- Turned by a servo (0.4 N m rated), it frees four spring-loaded catches in turn.
- Datum: the vertical axis and the servo horn's lower face; depths run down, angles anticlockwise from above.
- Horn: 20 mm across, four M2.5 threads at radius 7.
- Bearing 4 × 9 × 4: inner ring 5.6 across, top at depth 3.8.
- Catch rollers: 7 across, depth 3.4 to 6.4, centres at radius 15.8, at 315, 45, 135 and 225 degrees; their pins rise to depth 2.6. Pushed inward, a catch frees at 1.7 mm and hits its stop at 2.8. Force 75 N.
- Release in that order, with full lift at 60, 150, 240 and 330 degrees of anticlockwise turn; touch no roller within 12 degrees of each quarter turn.
- Cover below: step 40.4 across from depth 6.7 to 8.2, then a flange. Spray must not pass upward.
- Free radius: 21.8.
- A 3 mm rigging pin from above marks zero at x 11, y 11.
- 500 a year.

The rollers must be pushed inward, so the cam is a cup with one lobe on its inner wall. The wall, at radius 19.5, clears the rollers by 0.2 mm. The lobe, at radius 17, moves them 2.3 mm: 0.6 past release and 0.5 short of the stop. Each catch frees about 14 degrees before full lift, at 46, 136, 226 and 316, so a cam turned that far has already dropped its load. Its leading ramp spreads over 45 degrees and climbs at about 13, so 75 N needs 75 × tan 13° × 14.5 mm = 0.25 N m. The hollow corners at the ramp's feet have radius 4, which a roller of 3.5 mm radius can follow.

A lip of 40.8 mm bore overlaps the cover's step by 1 mm with 0.2 mm of gap, to be filled with grease against spray. A 5.4 mm shoulder touches only the bearing's inner ring, and the bore grips a 4 mm dowel as journal.

It is turned from 420, the cup milled, then hardened to 48 HRC against roller wear, and the bore ground. Radii of 0.76 mm in the hollow's corners guard against quench cracks.

The part in build123d (millimetres):

```python
"""Cam.

z runs up from the lip's root: the horn's lower face is at z = 6.2, so depth = 6.2 - z.
BASE_TOP, BEARING_Z and CAM_Z are heights in the whole unit, where this z = 0 lies at 28.6.
The sears are the catches; each holds a hook.
"""

import math
from build123d import *

HOOK_ANGLES = (315, 45, 135, 225)  # in their order of release
BASE_TOP = 25.6
COVER_FLOOR = 1
COVER_STEP_D = 40.4
BEARING_BORE = 4
BEARING_W = 4
BEARING_FLOAT = 0.4
BEARING_Z = BASE_TOP + COVER_FLOOR + BEARING_FLOAT
CAM_BORE = BEARING_BORE - 0.015
CAM_D, CAM_Z, CAM_SKIRT, CAM_H = 42.6, 28.6, 4.4, 6.8
CAM_LIP, CAM_LIP_BORE = 1.5, COVER_STEP_D + 0.4  # a greased labyrinth round the cover, between the wet sears and the electrics
CAM_WALL_R, CAM_NOSE_R, CAM_DWELL, CAM_LEAD, CAM_TRAIL = 19.5, 17, 2, 47, 15  # radii, then degrees
CAM_STEPS = (60, 150, 240, 330)  # full lift at each roller, its catch freed about 14 degrees sooner; the cam turns one way only and parks at every quarter turn
CAM_HUB_D, CAM_SHOULDER_D, CAM_RECESS, CAM_ROOT_R, CAM_CREST_R = 7.5, 5.4, 0.6, 4, 1.8
RIG_AT, RIG_D, RIG_DEEP = (11, 11), 3, 1  # a rigging pin through the servo plate finds the cam's zero
QUENCH_R = 0.76  # in the corners of hardened hollows, against cracks
HORN_D = 20
HORN_SCREW_R = 7
CLEAR = {2: 2.4, 2.5: 2.9, 3: 3.4}
ON_FLOOR = (Align.CENTER, Align.CENTER, Align.MIN)
HANGING = (Align.CENTER, Align.CENTER, Align.MAX)


def polar(r, angle):
    return r * math.cos(math.radians(angle)), r * math.sin(math.radians(angle))


def near(vertices, *points, within=0.3):
    return [v for v in vertices if any(math.dist((v.X, v.Y), p) < within for p in points)]


def bore(d, depth):
    """A flat-bottomed hole down from the current places."""
    Cylinder(d / 2, depth, align=HANGING, mode=Mode.SUBTRACT)


CAM_LOBE = HOOK_ANGLES[0] - CAM_STEPS[0]
HORN_SCREWS = [polar(HORN_SCREW_R, a) for a in (0, 90, 180, 270)]
CAM_SHOULDER = BEARING_Z + BEARING_W - CAM_Z
CAM_HUB, CAM_RECESS_D = CAM_SHOULDER + 0.6, HORN_D + 0.1


def cam_track():
    """The hollow of the cup: a round wall with one lobe, which pushes the sears' rollers inward in turn."""
    stations = [(CAM_WALL_R, -CAM_TRAIL), (CAM_NOSE_R, -CAM_DWELL), (CAM_NOSE_R, CAM_DWELL), (CAM_WALL_R, CAM_LEAD), (CAM_WALL_R, 360 - CAM_TRAIL)]
    corners = [polar(r, CAM_LOBE + a) for r, a in stations]
    with BuildSketch() as track:
        with BuildLine():
            for k, ((r0, a0), (r1, a1)) in enumerate(zip(stations, stations[1:])):
                ThreePointArc(corners[k], polar((r0 + r1) / 2, CAM_LOBE + (a0 + a1) / 2), corners[k + 1])
        make_face()
        fillet(near(track.vertices(), *corners[3:]), CAM_ROOT_R)
        fillet(near(track.vertices(), *corners[1:3]), CAM_CREST_R)
    return track.sketch


with BuildPart() as cam:
    with Locations((0, 0, -CAM_LIP)):
        Cylinder(CAM_D / 2, CAM_LIP + CAM_H, align=ON_FLOOR)
    chamfer(cam.edges().filter_by(GeomType.CIRCLE), 0.3)
    bore(CAM_LIP_BORE, CAM_LIP)
    fillet(cam.edges().filter_by(GeomType.CIRCLE).filter_by_position(Axis.Z, -0.01, 0.01), QUENCH_R)
    with BuildSketch():
        add(cam_track())
    extrude(amount=CAM_SKIRT, mode=Mode.SUBTRACT)
    with Locations((0, 0, CAM_SKIRT)):
        for d, end in ((CAM_HUB_D, CAM_HUB), (CAM_SHOULDER_D, CAM_SHOULDER)):
            Cylinder(d / 2, CAM_SKIRT - end, align=HANGING)
    fillet(cam.edges().filter_by_position(Axis.Z, CAM_SKIRT - 0.01, CAM_SKIRT + 0.01), QUENCH_R)
    Hole(CAM_BORE / 2)
    with Locations((0, 0, CAM_H)):
        bore(CAM_RECESS_D, CAM_RECESS)
    with Locations((*RIG_AT, CAM_H)):
        bore(RIG_D, RIG_DEEP)
    with Locations(*HORN_SCREWS):
        Hole(CLEAR[2.5] / 2)

result = cam.part
```
